- Flux-carrying body of the magnet that lifts a vacuum pump's shaft; it also houses the lower touchdown bearings. 400 a year.
- Heights are upward from the pole face. A steel disc of radius 33 mm spins 0.4 mm below it; its hub, of radius 10.5 mm, rises into the cup's bore to 2.3 mm.
- Around the disc an aluminium gap ring, radius 34 to 51.5 mm and 6.8 mm high, bears on the pole face, and below it comes the lower magnet's cup. Three M5 screws from below clamp both cups and the ring to the column.
- Coil on its bobbin: radius 22.05 to 28.7 mm, 12 mm high, fitted from below.
- Bearings: two, together 30 mm outside and 14 mm high, underside at 2.5 mm, with a 0.5 mm shim on top. A retainer of radius 13 to 25 mm, 3 mm thick, presses on the shim with three M3 screws at radius 18.5 mm.
- Column above: foot at 17 mm, bore radius 42 mm, M5 threads at radius 47 mm at 30°, 150° and 270°. A sensor fills the bore from 21 mm.
- Cables come down at radius 37 mm, at 45°, 135°, 225° and 315°, then turn outward. The cup must draw off downward with them connected; the coil's leads join at 315°.
- Surrounding bore: radius 52 mm.
- A landing shaft presses down with up to an estimated 864 N.

One turned piece of mild steel does both jobs: it closes the magnet's flux path, and its bearing pocket is cut true to the spigot that centres it in the column.

- **Coil groove:** radius 22 to 29 mm, 12.5 mm deep, so the bobbin sits 0.5 mm behind the pole face. The 4.5 mm of iron above it has a section of 2π × 22 × 4.5 = 622 mm². The outer pole faces the disc with about 755 mm², so this floor works at 1.2 times the outer pole's flux density.
- **Pocket:** radius 15 mm, 14.5 mm deep, which brings the shim nominally level with the retainer's seat. The shim is picked to the measured bearings so that it stands 0.02 mm proud; the retainer nips the outer rings by that much and preloads them. The ledge below is 2.5 mm thick; 864 N shears it at 864 / 236 = 3.7 MPa.
- **Spigot:** radius 41.975 mm, 3 mm high. It ends 1 mm below the sensor and is hollow to radius 26 mm for the retainer.
- **Cable slots:** four, 8 mm wide and open to the rim, so the cup slides off past the cables. A 6 mm slot leads the coil's wires into one of them.

The part in CadQuery (millimetres):

```python
"""Upper cup."""

from math import radians, tan
import cadquery as cq

METRIC = {3: (0.5, 5.5, 2.5, 3.4), 4: (0.7, 7, 3, 4.5), 5: (0.8, 8.5, 4, 5.5), 6: (1, 10, 5, 6.6), 8: (1.25, 13, 6, 9)}
close_slip = 0.025
column_foot_z = 86
core_r = 42
ducts = (37, 4, 45)
air_gap = 0.4
lower_bearing = (8.5, 15)
bearing_h = 7
lower_retainer = (13, 25, (18.5, 3, 0))
retainer_t = 3
shim_t = 0.5
lower_bearing_z = column_foot_z - shim_t - 2 * bearing_h
disc_t = 6
disc_z = 62.6
cup_r = 51.5
cup_bore_r = 13
cup_screws = (47, 3, 30)
lower_cup_h = 21
upper_pole_z = disc_z + disc_t + air_gap
coil_groove = (22, 29, 12.5)
lead_slot_w = 6
lead_slot_angle = 315
wire_slot_w = 8
cup_slot_r = 38


def turned(section):
    return cq.Workplane("XZ").polyline(section).close().revolve(360, (0, 0, 0), (0, 1, 0))


def tapped(d, depth):
    """The room of a blind tapped hole below z = 0, drilled three pitches past its thread."""
    pitch = METRIC[d][0]
    core, drilled = (d - pitch) / 2, depth + 3 * pitch
    return turned([(0, 0), (d / 2, 0), (d / 2, -depth), (core, -depth), (core, -drilled), (0, -drilled - core * tan(radians(20)))])


thread_depth = {3: 6, 4: 8.5, 5: 11.5, 6: 12, 8: 12}
upper_cup_h = column_foot_z - upper_pole_z
upper_cup = ([(cup_r, 0), (cup_r, upper_cup_h), (core_r - close_slip, upper_cup_h), (core_r - close_slip, upper_cup_h + retainer_t)],
             [(cup_bore_r, 0), (cup_bore_r, lower_bearing_z - upper_pole_z), (lower_bearing[1], lower_bearing_z - upper_pole_z),
              (lower_bearing[1], upper_cup_h), (lower_retainer[1] + 1, upper_cup_h), (lower_retainer[1] + 1, upper_cup_h + retainer_t)])


def cup_holes(slot_r):
    """Screw holes and wire slots, long enough to pass right through the cup."""
    screw_r, screw_count, screw_angle = cup_screws
    slot_count, slot_angle = ducts[1:]
    screws = (
        cq.Workplane("XY")
        .polarArray(screw_r, screw_angle, 360, screw_count)
        .circle(METRIC[5][3] / 2)
        .extrude(lower_cup_h + 1, both=True)
    )
    slots = (
        cq.Workplane("XY")
        .polarArray(cup_r, slot_angle, 360, slot_count)
        .slot2D(2 * (cup_r - slot_r) + wire_slot_w, wire_slot_w)
        .extrude(lower_cup_h + 1, both=True)
    )
    return screws.union(slots)


def make_cup(outside, inside):
    inner_r, outer_r, depth = coil_groove
    lead_slot = (
        cq.Workplane("XY")
        .transformed(rotate=(0, 0, lead_slot_angle))
        .center(ducts[0] / 2, 0)
        .rect(ducts[0], lead_slot_w)
        .extrude(depth, both=True)
    )
    groove = (
        cq.Workplane("XY")
        .circle(outer_r)
        .extrude(depth, both=True)
        .union(lead_slot)
        .cut(cq.Workplane("XY").circle(inner_r).extrude(depth + 1, both=True))
    )
    return turned(outside + inside[::-1]).cut(groove).cut(cup_holes(cup_slot_r))


cup = make_cup(*upper_cup)
retainer_screw_r, retainer_screw_count, retainer_screw_angle = lower_retainer[2]
retainer_hole = tapped(3, thread_depth[3]).translate((retainer_screw_r, 0, upper_cup_h))
for i in range(retainer_screw_count):
    angle = retainer_screw_angle + i * 360 / retainer_screw_count
    cup = cup.cut(retainer_hole.rotate((0, 0, 0), (0, 0, 1), angle))

result = cup
```
